Please design the first gear of a toy's drive. It sits on a small motor's 2 mm knurled shaft and turns a face gear at right angles, 3:1.

All distances along the shaft are from the face gear's axis. The shaft's end is at 4.5 mm, and a plate round the motor's nose begins at 12.4 mm. The face gear has 24 teeth of module 0.5, 20° pressure angle, in a band from 5.75 to 7.1 mm. Measured from the shaft's axis, its tooth roots lie at 2.62 mm and its tooth tips at 1.7 mm. Its teeth will be shaped to roll with your profile.

The motor runs at 8,000 rpm with 0.6 mN m and stalls at 2.8 mN m. The gear runs indoors with a little grease, and should be quiet. A worker pushes it on by hand press. 100,000 a year.

24 teeth at 3:1 leave eight for the pinion, and eight teeth of module 0.5 on a 2 mm shaft leave little material under the roots. That is the whole problem; the load is only 2.8/2 = 1.4 N at stall.

I shift the profile outward by 0.3 module. The root radius becomes 1.525 mm, and 0.55 mm of wall remains round the bore. Unshifted it would be 0.4 mm, with more undercut as well. The addendum is cut to 0.8 module, so the tips reach 2.55 mm and clear the face gear's roots by 0.07 mm.

Moulded acetal runs quietly and stretches over the knurl. The bore is 1.945 mm, a press fit of 0.055 mm, with a lead-in at both ends so that it goes on either way round.

At 4.5 mm long and flush with the shaft's end, it covers 4.5 to 9 mm and overhangs the tooth band on both sides. A small error in pressing then does no harm.

The model, in build123d:

```python
"""Motor pinion. z = 0 is its end flush with the shaft's end, 4.5 mm from the face gear's axis; z runs toward the motor."""

import math
from build123d import *

KNURL_TIGHT = 0.03
MOTOR_TIGHT = 0.055
MODULE, PRESSURE_ANGLE, BACKLASH = 0.5, 20, 0.06
PINION_TEETH = 8
PINION_SHIFT = 0.3
MOTOR_PINION_LONG = 4.5
SHAFT_D = 2


def polygon(points, radius=0):
    """A flat outline through the points, with rounded corners."""
    face = Face(Wire.make_polygon(points))
    face = face if face.normal_at().Z > 0 else Face(Wire.make_polygon(points[::-1]))
    return face.fillet_2d(radius, face.vertices()) if radius else face


def turned(profile, place):
    """A profile of (radius, height) revolved about the normal of a plane."""
    return place * Solid.revolve(Plane.XZ * polygon(profile), 360, Axis.Z)


def involute(angle):
    return math.tan(angle) - angle


def tooth_angle(teeth, module, shift, radius, backlash=BACKLASH):
    """Half the angle that a tooth spans at a radius."""
    pitch, pressure = module * teeth / 2, math.radians(PRESSURE_ANGLE)
    thick = module * (math.pi / 2 + 2 * shift * math.tan(pressure)) - backlash
    return thick / (2 * pitch) + involute(pressure) - involute(math.acos(min(pitch * math.cos(pressure) / radius, 1)))


def gear_outline(teeth, module=MODULE, shift=0, addendum=1, backlash=BACKLASH):
    """Involute teeth, the first on +x."""
    pitch = module * teeth / 2
    root, tip = pitch + module * (shift - 1.25), pitch + module * (shift + addendum)
    foot = max(root, pitch * math.cos(math.radians(PRESSURE_ANGLE)))
    spot = lambda radius, angle: Vector(radius * math.cos(angle), radius * math.sin(angle))
    edges, step = [], 2 * math.pi / teeth
    for k in range(teeth):
        for way in (-1, 1):
            flank = [spot(r, k * step + way * tooth_angle(teeth, module, shift, r, backlash)) for r in (foot, (foot + tip) / 2, tip)]
            edges.append(Edge.make_three_point_arc(*flank))
            if foot > root:
                edges.append(Edge.make_line(flank[0], flank[0] * (root / foot)))
        top, bottom = (tooth_angle(teeth, module, shift, r, backlash) for r in (tip, foot))
        edges.append(Edge.make_line(spot(tip, k * step - top), spot(tip, k * step + top)))
        edges.append(Edge.make_line(spot(root, k * step + bottom), spot(root, (k + 1) * step - bottom)))
    return Face(Wire(edges))


def shaft_bore(z0, z1, fit=-KNURL_TIGHT, d=SHAFT_D):
    """A bore for a shaft, with a lead-in at each end."""
    radius = (d + fit) / 2
    return turned([(0, z0), (radius + 0.2, z0), (radius, z0 + 0.3), (radius, z1 - 0.3), (radius + 0.2, z1), (0, z1)], Plane.XY)


with BuildPart() as pinion:
    extrude(gear_outline(PINION_TEETH, shift=PINION_SHIFT, addendum=0.8), MOTOR_PINION_LONG, dir=(0, 0, 1))
    add(shaft_bore(0, MOTOR_PINION_LONG, -MOTOR_TIGHT), mode=Mode.SUBTRACT)

result = pinion.part
```
